A crawler's track frame stands 40 mm off the hull's side, and two of these pieces per frame bridge that gap. Each is welded to the frame's inner plate and screwed to the hull, which has four M12 threads at ±40 mm lengthwise and ±30 mm in height. The frame plate has 20 mm holes in line with them, through which screws and key go in from outside. If the 1.6 t machine rocks over a stone under one track, one piece may carry all 15.7 kN upward, acting 105 mm out from the hull. Mud and water surround it. The yearly need is 80.

The gap is 40 mm, so a solid block of that thickness needs no ribs and no inside welds. I saw it from 90 × 40 mm flat bar of S355, 120 mm long, and drill four holes. A folded or welded bracket would take more work and would trap mud.

The 13.5 mm holes go straight through. The screw heads pass the frame plate's 20 mm holes and bear on the block itself, so they clamp solid steel against the hull.

The load's moment is 15.7 × 0.105 = 1.65 kN m. The block tilts about its upper edge, 45 mm above the middle, and pulls on the lower pair of screws, 75 mm from that edge. That comes to about 11 kN a screw, well below an M12's preload. The outline leaves 15 to 20 mm from the holes' centres to the edges, and a long edge to weld all round.

The part in FreeCAD (millimetres):

```python
"""Frame mount."""

import FreeCAD as App
import Part
from FreeCAD import Vector


def grid(us, vs):
    return [(u, v) for u in us for v in vs]


def both(size, middle=0):
    return (middle - size, middle + size)


CLEAR = {3: 3.4, 4: 4.5, 5: 5.5, 6: 6.6, 8: 9, 10: 11, 12: 13.5, 16: 17.5, 20: 22}
HULL_HALF = 210
PLATE = 10
TRACK_X = 315
FRAME_GAP = 110
MOUNT_BOLTS = grid(both(40), both(30))

MOUNT_THICK = TRACK_X - FRAME_GAP / 2 - PLATE - HULL_HALF


def make_frame_mount():
    mount = Part.makeBox(120, 90, MOUNT_THICK, Vector(-60, -45, 0))
    holes = [Part.makeCylinder(CLEAR[12] / 2, MOUNT_THICK, Vector(x, y, 0)) for x, y in MOUNT_BOLTS]
    return mount.cut(holes)


result = make_frame_mount()
Part.show(result)
```
